- A grey cowl over the upper back of a toy robot's head. It also hides two screw wells at x ±27, y 123.5.
- Measure x from the middle, y above the floor, z backward from the joint with the arch that closes its front.
- At the joint the arch is 87.2 wide from y 92.5 to 146, with a crest 55 wide up to y 148.8. Its tongue enters 2 mm, 1.95 inside that outline.
- The head's back passes up through the underside. Where it crosses the underside at the joint, near y 93, it is about 33 mm to each side; it ends 9 mm behind the joint.
- The head offers two bosses, 4.8 across, for 2.3 mm screws at x ±12, y 126. Their tips are at z 13.2.
- Fins beside the head have their inner faces at x ±43.8, and reach back to z 7.1.
- Children will lift the 290 g toy by it: 2.9 N, and more in a snatch.
- 100,000 a year, in a colour that cannot wear off.

This is a large, rounded, visible skin in its own colour, so I mould it in grey ABS and leave it unpainted. The wall is 1.8 mm, which lets the arch's tongue slide inside with 0.15 mm to spare.

The shell is 18.1 mm deep and everything draws backward. At the joint it is 43.6 to each side, just inside the fins. A notch in the underside, 71.2 mm wide at the joint and narrowing toward the back, lets the head through.

Two tubes inside meet the head's bosses. Each has a 4.95 mm socket that takes the boss by 1.5 mm. The sockets locate the hood and carry pulls up or sideways; the screws clamp it and take a pull backward. The heads lie in 4.8 mm wells, open to the back, with 2 mm of plastic under them. An 8 mm screw then has 6 mm in the boss. The wells open along the draw, so they need no slides.

The model, in CadQuery:

```python
"""Hood. z = 0 is the joint, but here z points forward, so the hood lies at negative z.

HOOD_SCREW_Z is measured from the seam between the head's halves, which lies HOOD_Y before the joint.
"""

import math
import cadquery as cq

WALL = 1.8
PIN_DRAFT = 0.9
CLEAR_D = 2.5
BOSS_D = 4.8
WELL_D, TUBE_D, TUBE_FLOOR = 4.8, 7.4, 2.0
HOOD_Y = 26.3
HOOD = ((0, 43.6, 92.5, 146, 113, 3.15, 6), (-6, 43.45, 93.5, 145.8, 113.5, 3.15, 6), (-12, 43.2, 97, 145.4, 115, 3.1, 5.5), (-16.2, 42.6, 102, 144.4, 117, 3.05, 5),
        (-17.8, 40.5, 106, 142, 119, 3, 4.5), (-18.1, 37, 110, 138.5, 121, 3, 4))
CREST = ((0, 27.5, 123, 148.8, 135, 3.7, 2), (-7, 27.3, 123.5, 148.6, 135, 3.7, 2), (-12.5, 26.9, 124, 148.2, 135, 3.7, 2), (-15, 25.5, 125, 146.6, 135, 3.6, 2),
         (-15.6, 21, 127, 142, 134.5, 3.2, 2))
HOOD_SCREWS, HOOD_SCREW_Z = [(-12, 126), (12, 126)], -39.5


def both(half):
    """A symmetric outline from its right half."""
    return [*half, *((-x, *rest) for x, *rest in reversed(half) if x)]


def slope(angle):
    return math.tan(math.radians(angle))


def pins(d, z0, z1, draft=PIN_DRAFT):
    """Round posts or holes at the screws, d across at z0, growing toward z1 by the draft."""
    height = abs(z1 - z0)
    cone = cq.Solid.makeCone(d / 2, d / 2 + height * slope(draft), height, cq.Vector(0, 0, z0), cq.Vector(0, 0, z1 - z0))
    return cq.Workplane("XY").pushPoints(HOOD_SCREWS).eachpoint(lambda loc: cone.moved(loc))


def even(rows, count):
    """Rows at even steps, on curves that pass through the given ones and never overshoot them."""
    steps = [math.hypot(b[0] - a[0], max(abs(v - u) for u, v in zip(a[1:4], b[1:4]))) for a, b in zip(rows, rows[1:])]
    rates = [[(v - u) / h for u, v in zip(a, b)] for a, b, h in zip(rows, rows[1:], steps)]
    slopes = [rates[0], *([2 * p * q / (p + q) if p * q > 0 else 0 for p, q in zip(a, b)] for a, b in zip(rates, rates[1:])), rates[-1]]
    out = []
    for i in range(count):
        s, k = i * sum(steps) / (count - 1), 0
        while k < len(steps) - 1 and s > steps[k]:
            s, k = s - steps[k], k + 1
        t, h = s / steps[k], steps[k]
        out.append([(1 + 2 * t) * (1 - t) ** 2 * a + t * (1 - t) ** 2 * h * p + t * t * (3 - 2 * t) * b + t * t * (t - 1) * h * q
                    for a, b, p, q in zip(rows[k], rows[k + 1], slopes[k], slopes[k + 1])])
    return out


def section(z, half, bottom, top, widest, full_above, full_below, spokes=32):
    """One closed section of a skin."""
    points = []
    for k in range(spokes):
        turn = 2 * math.pi * k / spokes
        c, s = math.sin(turn), -math.cos(turn)
        high, full = (top - widest, full_above) if s > 0 else (widest - bottom, full_below)
        r = (abs(c) ** full + abs(s) ** full) ** (-1 / full)
        points.append(cq.Vector(half * r * c, widest + high * r * s, z))
    return cq.Wire.assembleEdges([cq.Edge.makeSpline(points, periodic=True, parameters=list(range(spokes + 1)))])


def skin(rows, count=23):
    """A smooth half body from its seam to its crown."""
    return cq.Workplane(obj=cq.Solid.makeLoft([section(*row) for row in even(rows, count)]))


def hood_rows(wall):
    return [tuple((z * (1 + wall / rows[-1][0]), half - wall, bottom + wall, top - wall, *rest) for z, half, bottom, top, *rest in rows) for rows in (HOOD, CREST)]


def hood_body(wall=0.0):
    main, crest = hood_rows(wall)
    return skin(main).union(skin(crest))


def hood_notch():
    """Where the head's back passes through the hood's underside."""
    corners = both([(35.6, 6, 1), (35.6, -2.6, 3), (29.6, -7.6, 8), (20, -10, 10)])
    notch = cq.Workplane("XZ", origin=(0, 112, 0)).polyline([(x, z) for x, z, _ in corners]).close().extrude(112 - 85)
    for x, z, radius in corners:
        notch = notch.edges(cq.selectors.NearestToPointSelector((x, (112 + 85) / 2, z))).fillet(radius)
    return notch


end = HOOD_SCREW_Z + HOOD_Y
screw_holes = cq.Workplane("XY", origin=(0, 0, end - 3)).pushPoints(HOOD_SCREWS).circle(CLEAR_D / 2).extrude(5)

result = (
    hood_body()
    .cut(hood_body(WALL))
    .union(pins(TUBE_D + 0.4, end + 1.5, HOOD[-1][0] + 1))
    .cut(hood_notch())
    .cut(pins(WELL_D, end - TUBE_FLOOR, -20))
    .cut(screw_holes)
    .cut(pins(BOSS_D + 0.15, end, end + 2))
)
```
